Between a robot's last wrist drive and its gripper sits one bracket. Distances are from the wrist's centre, on the drive's axis.

- The drive's output face is 35.5 mm to the front. It has a 16 mm spigot, six M3 threads on a 26 mm circle and a 2.5 mm dowel.
- The tool face lies 53 mm below, to ISO 9409-1-31.5-4-M5.
- The hand swings 90 degrees one way and 30 the other. On the 30 degree side stands a fixed cover of sintered, painted nylon: its inner face is 34 mm from the centre, and its lower end is round, with a 31 mm radius about the wrist's pitch axis.
- A 4 mm cable comes out of the drive's middle and goes on into the tool.
- A cosmetic cap is screwed on behind.
- Load: 5 kg, 253 mm below the centre, plus 1 Nm from the hand. Swing peak 36 Nm.

We need 100 a year.

Drive face and tool face stand at right angles, so this is an angle bracket, milled from solid aluminium 7075 to avoid a joint in the load path.

The upright is 8 mm thick. The load bends it with 5 x 9.81 x 0.253 + 1 = 13.4 Nm. Across the M3 heads and the cable's slot, 16.6 mm of width is left: 177 mm³, so 76 MPa.

The foot is 7 mm thick and holds the standard's 20 mm recess, four M5 threads and dowel hole. Its sides are flat, 17.3 mm from the middle. At 30 degrees of swing, sharp upper edges would pass the fixed cover by only about 0.2 mm. That is too little: a sintered, painted cover can be 0.3 mm oversize, and the foot would then rub on it. So the upper edges of both flat sides have a chamfer of 1 mm, which opens the gap to 0.7 mm, and leaves 0.4 mm at the largest cover. This width is not to grow.

A 4.4 mm slot in the upright and a 6 mm hole in the foot lead the cable down. Two M3 threads in the rear edge take the cap.

CAD program (CadQuery, mm):

```python
"""Hand yoke. Its tool face is z = 0, and x points to the front; the wrist's centre is at z = 53."""

import math
import cadquery as cq


def polar(r, angle):
    return r * math.cos(math.radians(angle)), r * math.sin(math.radians(angle))


def circle_of(r, count, start=30):
    return [polar(r, start + 360 * k / count) for k in range(count)]


LEAD_IN = 0.5  # on seats and spigots
FLANGE_Z = 53
DRILL_POINT = 118
EASY = 0.02  # play of a dowel, and of a motor bearing's outer ring
SPIGOT, OUTPUT_R, OUTPUT_DOWEL = 16, 13, 2.5  # the joint module's output
SWING_Y = 35.5
HAND_YOKE_T = 8
TOOL_R, TOOL_PILOT, TOOL_DOWEL, TOOL_T = 15.75, 20, (5, 12), 7  # ISO 9409-1-31.5-4-M5
TOOL_HOLES = circle_of(TOOL_R, 4, 45)
TOOL_CABLE, TOOL_SLEEVE = 23, (4.8, 6, TOOL_T + 6)  # the sleeve is held in the flange, and lies in an open notch of the gripper's base
HUB_GRIP = 3  # under the sunk heads of a module's output screws

x0, x1, rear, w = SWING_Y, SWING_Y + HAND_YOKE_T, -SWING_Y - 6, 15.5
boss, boss_r = TOOL_HOLES[0][0], 6.2  # the foot's flat sides pass the fixed cover
side, bevel = boss + boss_r, 1  # the chamfer on their upper edges keeps them off an oversize cover


def on_boss(x, angle):
    """The point at this angle on the boss round (x, boss)."""
    dx, dy = polar(boss_r, angle)
    return x + dx, boss + dy


# where the foot's slanting sides touch the bosses
front_angle = math.degrees(math.atan2(w - boss, x1 - boss) + math.acos(boss_r / math.hypot(x1 - boss, w - boss)))
rear_angle = math.degrees(math.atan2(12 - boss, rear + boss) - math.acos(boss_r / math.hypot(rear + boss, 12 - boss)))

corner = (
    cq.Workplane("YZ", origin=(-30, 0, 0))
    .polyline([(side - 2 * bevel, TOOL_T + bevel), (side + bevel, TOOL_T - 2 * bevel), (side + bevel, TOOL_T + bevel)])
    .close()
    .extrude(60)
)

# half of the foot, up to the upright, and its mirror image
foot = (
    cq.Workplane("XY")
    .moveTo(rear, 0)
    .lineTo(x1, 0)
    .lineTo(x1, w)
    .lineTo(*on_boss(boss, front_angle))
    .threePointArc(on_boss(boss, (front_angle + 90) / 2), (boss, side))
    .lineTo(-boss, side)
    .threePointArc(on_boss(-boss, (90 + rear_angle) / 2), on_boss(-boss, rear_angle))
    .lineTo(rear, 12)
    .close()
    .extrude(TOOL_T)
    .intersect(cq.Workplane("XY").box(200, 200, 200).translate((x0 - 100, 0, 0)))
    .cut(corner)  # runs out before the upright, as the foot narrows
    .mirror("XZ", union=True)
)
foot = (
    foot.faces(">Z")
    .workplane(origin=(0, 0, TOOL_T))
    .hole(TOOL_PILOT)
    .faces("<Z")
    .edges(cq.selectors.RadiusNthSelector(-1))
    .chamfer(LEAD_IN)
)
foot = (
    foot.faces(">Z")
    .workplane(origin=(0, 0, TOOL_T))
    .pushPoints([(TOOL_CABLE, 0)])
    .hole(TOOL_SLEEVE[1])
    .pushPoints(TOOL_HOLES)
    .hole(5)  # tapped
    .pushPoints([(-TOOL_R, 0)])
    .hole(TOOL_DOWEL[0] + EASY)
)

# the upright, with a radius for the cutter in every inside corner
hub = cq.Workplane("YZ", origin=(x0, 0, FLANGE_Z))
stem = cq.Workplane("YZ", origin=(x0, 0, FLANGE_Z / 2)).rect(2 * w, FLANGE_Z).extrude(HAND_YOKE_T)
upright = (
    hub.circle(20)
    .extrude(HAND_YOKE_T)
    .union(stem)
    .edges("|X")
    .filter(lambda e: 1 < e.Center().z < FLANGE_Z - 3)
    .fillet(10)
)

# what takes the module's output
upright = (
    upright.cut(hub.circle(SPIGOT / 2).extrude(HAND_YOKE_T))
    .faces("<X")
    .edges(cq.selectors.RadiusNthSelector(0))
    .chamfer(LEAD_IN)
)
cable_top, cable_end = 0, TOOL_T + 7 - FLANGE_Z
upright = (
    upright.faces(">X")
    .workplane(origin=(x1, 0, FLANGE_Z))
    .polarArray(OUTPUT_R, 0, 360, 6)
    .cboreHole(3.4, 6, HAND_YOKE_T - HUB_GRIP)
    .pushPoints([(0, OUTPUT_R)])
    .hole(OUTPUT_DOWEL + EASY)
    .pushPoints([(0, (cable_top + cable_end) / 2)])
    .slot2D(cable_top - cable_end + 4.4, 4.4, 90)
    .cutThruAll()  # the cable's way down
)

# blind tapped holes M3; the tap goes further than the screw, and the drill further still
reach, pitch = 6, 0.5
core, depth, floor = (3 - pitch) / 2, reach + 1.3 * pitch, reach + 3 * pitch
well = (
    cq.Workplane("XY", origin=(rear, 0, 4))
    .polyline([
        (0, 0),
        (0, 3 / 2),
        (depth, 3 / 2),
        (depth, core),
        (floor, core),
        (floor + core / math.tan(math.radians(DRILL_POINT / 2)), 0),
    ])
    .close()
    .revolve(360, (0, 0, 0), (1, 0, 0))
)

result = (
    foot.union(upright)
    .cut(well.translate((0, 7, 0)))
    .cut(well.translate((0, -7, 0)))
)
```
